A conveyor stands on four telescopic columns, and this is their fixed inner member. The fitters set the height on site, without drilling. All heights are from the top of the foot tube on which it stands, which is 30 mm wide.

- **Sleeve:** it slides over the post with a bore of 76 x 26 mm. Its foot is 5 mm up at the lowest setting, and it rises 250 mm.
- **Clamp screw:** in the middle of one narrow side of the sleeve, 42 mm up at the lowest setting. Its point is 5.5 mm thick and 4 mm long, and carries the load.
- **Stop screw:** M6, opposite and at the same height. It must end the travel at 250 mm.
- **Head plug:** its underside is 390 mm up at the lowest setting.
- **Levelling feet:** they adjust 28 mm.

On an uneven floor one column may carry 1,100 N. The air is warm and dusty. Make 160 a year.

The load hangs on one screw point, so the wall that it stands in decides the tube. With 3 mm of S235, 1,100 N / (5.5 x 3 mm) gives 67 MPa of bearing pressure. The section is 75 x 25 mm, which slides in the sleeve with 0.5 mm all round and stands 2.5 mm inside the foot tube's sides.

Eleven holes of 6.5 mm run up one narrow side, from 42 to 292 mm. Their pitch of 25 mm is less than the feet's 28 mm, so every height in between can be reached. The opposite side has a slot 7 mm wide and 260 mm long. Its upper end meets the stop screw at full height, so the sleeve can't be drawn off.

At 390 mm long, the post's top meets the head plug at the lowest setting, and 135 mm still stands in the sleeve at the highest. The tube is sawn, slotted and drilled, then welded to the base and powder coated.

The model, in build123d:

```python
"""Post. The upper end of the slot in its back meets the column's stop screw at full height."""

from build123d import *

TUBE_H = 50
POST_WALL, POST_R = 3, 4.5  # the wall, on which the clamp screw's point bears, and the outer corner radius
POST_W, POST_T, POST_L, LIFT = 75, 25, 390, 250  # inner tube of the column
LIFT_STEP = 25
LIFT_HOLE = 6.5
FOOT_H = 36
BASE_TOP = FOOT_H + TUBE_H
CLAMP_Z = BASE_TOP + 42
LIFT_STOP_D = 6
LIFT_SLOT_W = 7
LIFT_SLOT_L = LIFT + 10
LIFT_SLOT_Z = CLAMP_Z - BASE_TOP + LIFT + (LIFT_STOP_D - LIFT_SLOT_L) / 2  # middle of the slot, above the post's foot
CUT = Mode.SUBTRACT
X, Y, Z = Vector(1, 0, 0), Vector(0, 1, 0), Vector(0, 0, 1)


def facing(point, way, across=None):
    """A plane at the point, with its z along the way."""
    return Plane(origin=point, z_dir=way, x_dir=across or (Y if abs(Vector(way).X) > 0.5 else X))


def tube_section(width, height, wall, radius, plane=Plane.XY):
    with BuildSketch(plane) as sketch:
        RectangleRounded(width, height, radius)
        RectangleRounded(width - 2 * wall, height - 2 * wall, radius - wall, mode=CUT)
    return sketch.sketch


with BuildPart() as part:
    extrude(tube_section(POST_T, POST_W, POST_WALL, POST_R), POST_L)
    with Locations(*[facing((0, -POST_W / 2, CLAMP_Z - BASE_TOP + lift), -Y) for lift in range(0, LIFT + 1, LIFT_STEP)]):
        Hole(LIFT_HOLE / 2, POST_WALL)
    with BuildSketch(facing((0, POST_W / 2, LIFT_SLOT_Z), Y, Z)):
        SlotOverall(LIFT_SLOT_L, LIFT_SLOT_W)
    extrude(amount=-POST_WALL, mode=CUT)

result = part.part
```
